Two of these arms carry a robot's 2 kg sensor pod in front of its mast, one on each side, 45.5 mm from the middle. Measured forward from the lift carriage's face, each must pass a gap 11 mm wide, centred on it, between 9 and 14.5 mm. The carriage has screw holes 11 mm below and 12 mm above the level of the pod plate's underside. The plate's tail, 12 mm wide, is to lie on the arm from 18.5 mm onward, with holes at 24 and 38 mm. The pod's cover begins at 45.5 mm, and its centre of mass lies at 106 mm. Running into the end buffers adds 50 m/s² to gravity. Keep 3 mm free on each side in the gap. 240 a year.

The gap decides the thickness: 11 mm less 3 mm on each side leaves 5 mm. Elsewhere 8 mm is useful, because M4 threads need metal round them, so the blade has a waist from 7.5 to 19 mm and is full beside it.

Height gives the strength. The back is 36 mm high, which spreads the two screws from the carriage. At 16 mm the top steps down to the level of the pod's plate, leaving 17 mm. There each blade carries 1 × (9.8 + 50) = 60 N at 90 mm, or 5.4 N m. In a section of 5 × 17 mm that is about 22 MPa.

Milling from an aluminium block in four set-ups, one each for the two flanks, the back and the top, reaches the step, the waist and the threads in back and top. The tip ends at 45 mm, just short of the pod's cover. The part is the same on both flanks, so it fits either side. It is anodised black.

CAD program (CadQuery, mm):

```python
"""Fork blade. Its waist runs in the gap; the pod's plate lies on its step.

x = -48 is the carriage's face, and forward is -x. y = 0 is the blade's middle, and z = 553 the underside of the pod's plate.
"""

import cadquery as cq

LEFT, RIGHT = -1, 1
SIDES = (LEFT, RIGHT)
PITCH = {2.5: 0.45, 3: 0.5, 4: 0.7, 5: 0.8, 6: 1.0, 8: 1.25, 10: 1.5}
TAP_DRILL = {2.5: 2.05, 3: 2.5, 4: 3.3, 5: 4.2, 6: 5.0, 8: 6.8}
SEAM = 0.5
PAN_X = -154
POD_BACK = 58
BAND_PROUD = 2.5
SPINE_FRONT = -12
BLOCK_HEIGHT = 28
CARRIAGE_BACK = SPINE_FRONT - BLOCK_HEIGHT
CARRIAGE_THICK = 8
CARRIAGE_FACE = CARRIAGE_BACK - CARRIAGE_THICK
BLADE_THICK = 8
BLADE_BOTTOM = 536
BLADE_TOP = 572
BLADE_BOLT_ZS = (542, 565)
BLADE_WAIST, BLADE_WAIST_XS = 5, (-67, -55.5)  # it leaves 3 free on each side in the gap
POD_PLATE_Z = 553
TAIL_BOLT_XS = (68, 82)


def tap(body, face, points, size, depth):
    """Blind threads, drilled three pitches deeper."""
    return (
        body.copyWorkplane(face)
        .pushPoints(points)
        .cboreHole(TAP_DRILL[size], size, depth, depth + 3 * PITCH[size])
    )


tip, step = PAN_X + POD_BACK + BAND_PROUD + SEAM, PAN_X + TAIL_BOLT_XS[1] + 8
part = (
    cq.Workplane("XZ")
    .polyline([
        (CARRIAGE_FACE, BLADE_BOTTOM),
        (CARRIAGE_FACE, BLADE_TOP),
        (step, BLADE_TOP),
        (step, POD_PLATE_Z),
        (tip, POD_PLATE_Z),
        (tip, BLADE_BOTTOM),
    ])
    .close()
    .extrude(BLADE_THICK / 2, both=True)
    .edges(cq.selectors.NearestToPointSelector((step, 0, BLADE_TOP)))
    .fillet(3)
    .edges(cq.selectors.NearestToPointSelector((tip, 0, BLADE_BOTTOM)))
    .fillet(3)
)

waist_x = sum(BLADE_WAIST_XS) / 2
waist_y = (BLADE_WAIST / 2 + BLADE_THICK) / 2
part = part.cut(
    cq.Workplane("XY", origin=(0, 0, BLADE_BOTTOM))
    .pushPoints([(waist_x, side * waist_y) for side in SIDES])
    .rect(BLADE_WAIST_XS[1] - BLADE_WAIST_XS[0], BLADE_THICK - BLADE_WAIST / 2)
    .extrude(BLADE_TOP - BLADE_BOTTOM)
)

carriage_face = cq.Workplane("YZ", origin=(CARRIAGE_FACE, 0, 0))
part = tap(part, carriage_face, [(0, z) for z in BLADE_BOLT_ZS], 4, CARRIAGE_FACE - BLADE_WAIST_XS[1])
step_face = cq.Workplane("XY", origin=(0, 0, POD_PLATE_Z))
part = tap(part, step_face, [(PAN_X + x, 0) for x in TAIL_BOLT_XS], 4, 10)

result = part
```
